- Carries one motor of a quadcopter and must be replaceable in the field by drawing it outward. 2,000 a year.
- Datum: aircraft centre, x outward along the arm.
- The root lies between two flat plates whose lobes are 19 wide and end at x 63. The arm sets their spacing. M3 screws pass through at x 31.5 and 51.
- A fixed finger, 10.2 wide with R3.5 corners, points outward between the plates to x 25.9. Its shoulders are at x 16.9.
- Motor axis at x 160: foot 31 across, four M3 threads 4 deep on a 19 circle, at 45 degrees to the arm. Coils begin 0.9 above the threads. The bell is 33 across.
- A screw in the motor's shaft, with a 7 mm washer, must be reachable from below.
- Three 2.2 mm leads run along the top.
- Load: 26 N upward at the motor. Hard landings on the tip.

Stiffness under the motor decides the section. I rout the arm from 6 mm carbon-epoxy plate of 55 GPa, with the warp along it, and make it 11.5 wide.

Where the plates end, the stress is 26 x 97 / 69 = 37 MPa, and the arm bends about 0.7 beyond that point. At 4 mm thick it would bend 2.3. Six millimetres also lets a stock M3 x 10 screw end flush with the motor's threads, short of the coils.

The root is 19 wide, as the lobes are, and forked 10.4 wide round the finger. That leaves 0.1 a side: the heading is held, yet the arm slides out once its two screws are gone and the others slackened.

The motor pad is 25 wide and keeps about 3 of laminate or more round each foot hole. An 8 mm hole in its middle reaches the shaft screw. The tip runs to x 180, 3.5 past the bell, so it takes a knock along the arm before the bell does. The whole upper rim has a 0.4 chamfer, since the leads lie on that side.

CAD program (FreeCAD, mm):

```python
"""Arm. Along +x, with the aircraft's centre as its origin."""

import math
import FreeCAD as App
import Part
from FreeCAD import Vector

MOTOR_RADIUS = 160
ARM_T = 6
EDGE_BREAK = 0.4
M3_HOLE = 3.2
ROOT_HALF, ROOT_START, FLARE_START, FLARE_END, ARM_HALF = 9.5, 17, 50, 63, 5.75
ARM_BOLTS = (31.5, 51)  # from the centre
FORK_HALF = 5.2
FORK_END = 26
FORK_R = 3.5
MOTOR_PAD = [(-14, ARM_HALF, 4), (-7.5, 12.5, 2), (-3.5, 12.5, 2), (0, 10.8, 3), (3.5, 12.5, 2), (8.5, 12.5, 3), (20, 3, 3)]  # outer half
MOTOR_PCD, SHAFT_RELIEF = 19, 8  # motor foot: 4 x M3 on a 19 circle


def outline(corners):
    """A face through corners (x, y, radius)."""
    points = [Vector(x, y, 0) for x, y, _ in corners]
    arcs = []
    for i, (_, _, radius) in enumerate(corners):
        p = points[i]
        u = (points[i - 1] - p).normalize()
        v = (points[(i + 1) % len(points)] - p).normalize()
        half_angle = u.getAngle(v) / 2
        setback = radius / math.tan(half_angle)
        middle = p + (u + v).normalize() * (radius / math.sin(half_angle) - radius)
        arcs.append((p + u * setback, middle, p + v * setback))
    edges = []
    for i, (start, middle, end) in enumerate(arcs):
        edges.append(Part.LineSegment(arcs[i - 1][2], start).toShape())
        edges.append(Part.Arc(start, middle, end).toShape())
    return Part.Face(Part.Wire(edges))


def both_sides(half):
    """The corners of one side, then their mirror image in the x axis."""
    return half + [(x, -y, r) for x, y, r in reversed(half) if y]


def polar(radius, angle):
    return radius * math.cos(math.radians(angle)), radius * math.sin(math.radians(angle))


def top_rim(part):
    """The outer edges of a plate's upper face."""
    return max(part.Faces, key=lambda f: f.CenterOfMass.z).OuterWire.Edges


FOOT_HOLES = [polar(MOTOR_PCD / 2, 45 + 90 * k) for k in range(4)]

root = [(FORK_END, FORK_HALF, FORK_R), (ROOT_START, FORK_HALF, 2), (ROOT_START, ROOT_HALF, 2), (FLARE_START, ROOT_HALF, 4), (FLARE_END, ARM_HALF, 8)]
arm = outline(both_sides(root + [(MOTOR_RADIUS + x, y, r) for x, y, r in MOTOR_PAD])).extrude(Vector(0, 0, ARM_T))
arm = arm.makeChamfer(EDGE_BREAK, top_rim(arm))

holes = [
    Part.makeCylinder(M3_HOLE / 2, ARM_T, Vector(x, y, 0))
    for x, y in [(x, 0) for x in ARM_BOLTS] + [(MOTOR_RADIUS + x, y) for x, y in FOOT_HOLES]
]
holes.append(Part.makeCylinder(SHAFT_RELIEF / 2, ARM_T, Vector(MOTOR_RADIUS, 0, 0)))
arm = arm.cut(holes)

result = arm
Part.show(result)
```
